Design the tyre for the drive wheels of a 3.7 kg floor-cleaning robot.

The wheel's hub is ABS. Its rim is 22 mm wide and 56 mm across at the inboard edge, narrowing by 0.5° a side toward the outboard edge. The wheel must roll on a diameter of 70 mm. The housing around it leaves free space up to a radius of 37 mm. Beyond the rim there are 1.6 mm inboard, but only 0.8 mm outboard, where the gear case passes.

One tyre carries up to 18 N and passes a peak torque of 0.7 N m, which is 20 N at the tread. It runs on wet tiles, wood and carpet, and must pull the robot over square door thresholds 18 mm high. It mustn't creep round the rim or leave marks.

Two per robot, 400,000 a year.

A stretched-on ring could creep under 20 N of pull, so the tyre is injected straight over the hub in a TPE grade that bonds to ABS. Over π × 56 × 22 = 3,900 mm² the bond sees only 0.006 MPa.

The tread does the climbing. It has two rows of 18 blocks, with grooves 1.8 mm deep and about 3.4 mm wide at the surface. The rows are offset by half a pitch, so an edge to hook over a threshold comes round every 6 mm, and one row bears while the other crosses a groove. Under the grooves 5.2 mm of rubber is left.

The mould parts between the rows, where the diameter is the full 70 mm. Each row falls away by 0.5° toward its side, so both halves draw off. Each side also has a ring of 45 dimples, 2.5 mm deep.

The part in CadQuery (millimetres):

```python
"""Tyre."""

import math
import cadquery as cq

DRAFT = 0.5
WHEEL_X = 116
TYRE_R = 35
TYRE_W = 22
TREAD_BLOCKS = 18
RIM_R = 28
ARM_X = 129.8

inboard, middle, outboard = (WHEEL_X + k * TYRE_W / 2 - ARM_X for k in (-1, 0, 1))
step = 360 / TREAD_BLOCKS

# A groove has its drawn size at the middle of the tyre and widens by the draft toward the side.
groove = (
    cq.Workplane("XY", origin=(0, 0, outboard))
    .polyline([(TYRE_R - 1.8, -1.1), (TYRE_R + 1, -2), (TYRE_R + 1, 2), (TYRE_R - 1.8, 1.1)])
    .close()
    .offset2D((outboard - middle) * math.tan(math.radians(DRAFT)), "intersection")
    .extrude(middle - outboard, taper=DRAFT)
)

row = cq.Workplane("XY", origin=(0, 0, middle)).circle(TYRE_R).extrude(outboard - middle, taper=DRAFT)
for k in range(TREAD_BLOCKS):
    row = row.cut(groove.rotate((0, 0, 0), (0, 0, 1), step * k))
row = row.rotate((0, 0, 0), (0, 0, 1), step / 4)

# The inboard row is the same row turned over, which staggers the tread by half a step.
tyre = row.union(row.rotate((0, 0, middle), (1, 0, middle), 180))

rim = cq.Workplane("XY", origin=(0, 0, inboard)).circle(RIM_R).extrude(TYRE_W, taper=DRAFT)
tyre = tyre.cut(rim)

for side, depth in ((outboard, -2.5), (inboard, 2.5)):
    dimples = (
        cq.Workplane("XY", origin=(0, 0, side))
        .polarArray(TYRE_R - 3.9, 0, 360, 45)
        .circle(0.8)
        .extrude(depth)
    )
    tyre = tyre.cut(dimples)

result = tyre
```
